Design the driving gear of a robot's waist, which must also slip when someone turns the torso by hand. It runs on a 9.96 mm steel journal. A 14 mm flange below it and a loose 20 mm washer above it squeeze it with 420 N; it should slip at about 0.9 N m. The flange's upper face is level with the lower face of the gear it drives. That gear has 85 teeth, module 1, 20° pressure angle, an 8 mm face and a tip radius of 43.5 mm, with its axis 51 mm away. The washer must not touch it. The parts are greased and covered. One a year is enough.

Seventeen teeth of module 1 fit the 51 mm centre distance and give a ratio of 5. Brass C360 slides well on the steel journal and flange. The blank is turned and reamed to 10 mm in one chucking, faced to length and hobbed.

The pinion is 9 mm wide against the gear's 8 mm. The washer's 10 mm radius reaches over the gear's teeth, whose tips come within 7.5 mm of the pinion's axis. The extra millimetre lifts the washer clear.

At slip, the teeth carry 0.9/0.0085 = 106 N. Over 8 mm of face and with a form factor of 0.30, that is about 44 MPa. Between the bore and the 14.5 mm tooth root, 2.25 mm of metal remains. Both end faces are plain, since they are the friction surfaces.

The model, in CadQuery:

```python
"""Motor pinion."""

from math import atan2, cos, pi, radians, sin
import cadquery as cq

PINION_TEETH = 17
MODULE = 1
BACKLASH = 0.18
CLUTCH_D = 10
CLUTCH_PINION_T = 9


def gear_outline(teeth):
    """Involute teeth of 20 degrees, one of them on +x."""
    pitch = MODULE * teeth / 2
    base, root, tip = pitch * cos(radians(20)), pitch - 1.25 * MODULE, pitch + MODULE

    def involute(r):
        roll = max(r * r / base / base - 1, 0) ** 0.5
        return roll - atan2(roll, 1)

    def at(r, side, middle):
        half = (pi * MODULE / 2 - BACKLASH) / 2 / pitch + involute(pitch) - involute(r)
        return r * cos(middle + side * half), r * sin(middle + side * half)

    wire = cq.Workplane("XY").moveTo(*at(root, -1, 0))
    for i in range(teeth):
        middle = 2 * pi * i / teeth
        if i:
            wire = wire.lineTo(*at(root, -1, middle))
        wire = (
            wire.lineTo(*at(base, -1, middle))
            .threePointArc(at((base + tip) / 2, -1, middle), at(tip, -1, middle))
            .lineTo(*at(tip, 1, middle))
            .threePointArc(at((base + tip) / 2, 1, middle), at(base, 1, middle))
            .lineTo(*at(root, 1, middle))
        )
    return wire.close()


pinion = (
    gear_outline(PINION_TEETH)
    .extrude(CLUTCH_PINION_T)
    .cut(cq.Workplane("XY").circle(CLUTCH_D / 2).extrude(CLUTCH_PINION_T))
)

# both rims of the bore
pinion = (
    pinion.faces("<Z or >Z")
    .edges(cq.selectors.BoxSelector((-1, -1, -1), (1, 1, CLUTCH_PINION_T + 1)))
    .chamfer(0.3)
)

result = pinion
```
